A temperature controller of about 4 kg hangs on the outside of a hollow aluminium column, and this part backs its lower four M4 screws on the inside. The column is 35 mm thick and 120 mm wide, with an inner wall of 5 mm; from its centre line, webs stand at 17 mm and the end walls begin at 54 mm. The screws run right through the column into threads in the controller's side, 44 mm either side of the centre line, 176 and 244 mm above the bench. The controller's weight acts 59 mm outside the column. Below, the machine's deck lies at 150 mm. One goes on each of 300 machines a year.

The weight is a small load: 40 N × 59 mm = 2.4 N m, or about 35 N on one row of screws even if these four carried it alone. Tightening loads the column far more, because the heads would press on a wall that spans a hollow cell.

A plate 112 mm wide bridges that cell. It bears on the webs and reaches 2 mm onto each end wall, so the screws' pull goes into the ribs. At 5 mm thickness it is as thick as the wall that it backs.

It is 95 mm high, from 157 to 252 mm above the bench, which clears the deck by 7 mm. Laser-cut 5052 sheet with four drilled holes is enough; anodising and corners of 4 mm suit a part that hands can reach.

CAD program (build123d, mm):

```python
"""Lower clamp plate, drawn lying flat: x = 0 is the column's centre line, y = 0 the plate's lower edge, 157 mm above the bench, and z = 0 the face that lies on the column."""

from build123d import *

def grid(us, vs):
    return [(u, v) for u in us for v in vs]


def both(half, middle=0):
    return (middle - half, middle + half)


CLEAR = {3: 3.4, 4: 4.5, 5: 5.5, 6: 6.6, 8: 9}
CLAMP_PLATE_W, CLAMP_PLATE_T, CLAMP_PLATE_Y = 112, 5, both(44)
LOWER_PLATE = ((157, 252), (176, 244))
CUT = Mode.SUBTRACT


def moved(points, du, dv):
    return [(u + du, v + dv) for u, v in points]


def across(axis, at=0):
    """The sketch plane square to an axis: (y, z) across X, (x, z) across Y, (x, y) across Z."""
    return {"X": Plane.YZ.offset(at), "Y": Plane.XZ.offset(-at), "Z": Plane.XY.offset(at)}[axis]


def patch(us, vs, radius=0, mode=Mode.ADD):
    """A rectangle between limits, in the open sketch."""
    size = abs(us[1] - us[0]), abs(vs[1] - vs[0])
    with Locations((sum(us) / 2, sum(vs) / 2)):
        RectangleRounded(*size, radius, mode=mode) if radius else Rectangle(*size, mode=mode)


def bosses(axis, points, d, start, end, mode=Mode.ADD):
    with Locations(across(axis, (start + end) / 2)), Locations(*points):
        Cylinder(d / 2, abs(end - start), mode=mode)


def holes(axis, points, d, start, end):
    bosses(axis, points, d, start, end, CUT)


def clamp_plate(span, screws):
    with BuildPart() as plate:
        with BuildSketch():
            patch(both(CLAMP_PLATE_W / 2), (0, span[1] - span[0]), 4)
        extrude(amount=CLAMP_PLATE_T)
        holes("Z", moved(grid(CLAMP_PLATE_Y, screws), 0, -span[0]), CLEAR[4], 0, CLAMP_PLATE_T)
    return plate.part


result = clamp_plate(*LOWER_PLATE)
```
